- Ties a drone motor's rotor bell to its bearings, and centres the propeller.
- Datum: the bell's top face, where the propeller sits, at z = 0.
- Bell: 12 mm bore, pressed, z = -9.8 to -2; above it a recess 15.5 mm wide and 2 mm deep.
- Two bearings with 12 mm bore: z = -15.8 to -9.8 and -41 to -35, with a loose spacer between.
- Below the lower bearing: a 0.5 mm shim and a DIN 471 circlip for 12 mm.
- Propeller hub: 10 mm bore, 14 mm high, screwed to the bell, which passes it the torque.
- Load: 118 N of lift, pulling the bell up; 3,500 rpm.
- Rain reaches the motor.
- 4,000 a year.

Torque goes from bell to propeller through their screws, so the shaft only locates and holds against lift. Stainless 303 resists the rain and turns freely.

A 15 mm head sits in the bell's recess. Lift pushes the bell against it, so the press fit isn't what keeps the propeller on. The head is 1.9 mm high, which leaves it 0.1 mm below the face, and the hub seats on the bell alone.

The journal is 12 mm, turned to js6, for both bearings. Only the length in the bell is larger, by 0.04 mm, so the bearings go on from below with little force. The circlip groove is 11.5 mm across; 118 N pulls there at about 1 MPa.

Above the head, a 9.95 mm pilot centres the hub and ends 0.5 mm below its top. Journals and groove are turned between collet and centre, then the pilot in a collet.

The part in build123d (millimetres):

```python
"""Motor shaft. The bell's top face, z = 0 in the brief, lies at z = 49 here."""

from build123d import *

BEARING_BORE = 12
BEARING_W = 6
BEARING_Z = (8, 33.2)
BELL_BOSS_Z = 49
SHAFT_END, SHAFT_HEAD_D, SHAFT_HEAD_H, SHAFT_PRESS = 4.5, 15, 2, 0.04
CIRCLIP_Z = BEARING_Z[0] - 1.5  # DIN 471 12 x 1, under a shim
HUB_PILOT = 10
HUB_T = 3
HUB_GAP = 8


def turned(*points):
    """A solid turned about z from (radius, z) points."""
    with BuildPart() as part:
        with BuildSketch(Plane.XZ):
            Polygon(*points, align=None)
        revolve(axis=Axis.Z)
    return part.part


def tube(d, wall, length):
    with BuildPart() as part:
        with BuildSketch():
            Circle(d / 2)
            Circle(d / 2 - wall, mode=Mode.SUBTRACT)
        extrude(amount=length)
    return part.part


BASE_SEAT_TOP = BEARING_Z[1] + BEARING_W
HEAD_Z = BELL_BOSS_Z - SHAFT_HEAD_H
HUB_TOP = BELL_BOSS_Z + 2 * HUB_T + HUB_GAP
CIRCLIP_GROOVE_D, CIRCLIP_GROOVE_W = 11.5, 1.1
SHAFT_JOURNAL = [(BEARING_BORE / 2 - 0.5, SHAFT_END), (BEARING_BORE / 2, SHAFT_END + 0.5), (BEARING_BORE / 2, BASE_SEAT_TOP), ((BEARING_BORE + SHAFT_PRESS) / 2, BASE_SEAT_TOP + 0.5), ((BEARING_BORE + SHAFT_PRESS) / 2, HEAD_Z), (SHAFT_HEAD_D / 2, HEAD_Z)]
SHAFT_PILOT = [(SHAFT_HEAD_D / 2, BELL_BOSS_Z - 0.1), (HUB_PILOT / 2 - 0.025, BELL_BOSS_Z - 0.1), (HUB_PILOT / 2 - 0.025, HUB_TOP - 1), (HUB_PILOT / 2 - 0.525, HUB_TOP - 0.5)]

with BuildPart() as shaft:
    add(turned((0, SHAFT_END), *SHAFT_JOURNAL, *SHAFT_PILOT, (0, SHAFT_PILOT[-1][1])))
    with Locations((0, 0, CIRCLIP_Z)):
        add(tube(CIRCLIP_GROOVE_D + 2, 1, CIRCLIP_GROOVE_W), mode=Mode.SUBTRACT)

result = shaft.part
```
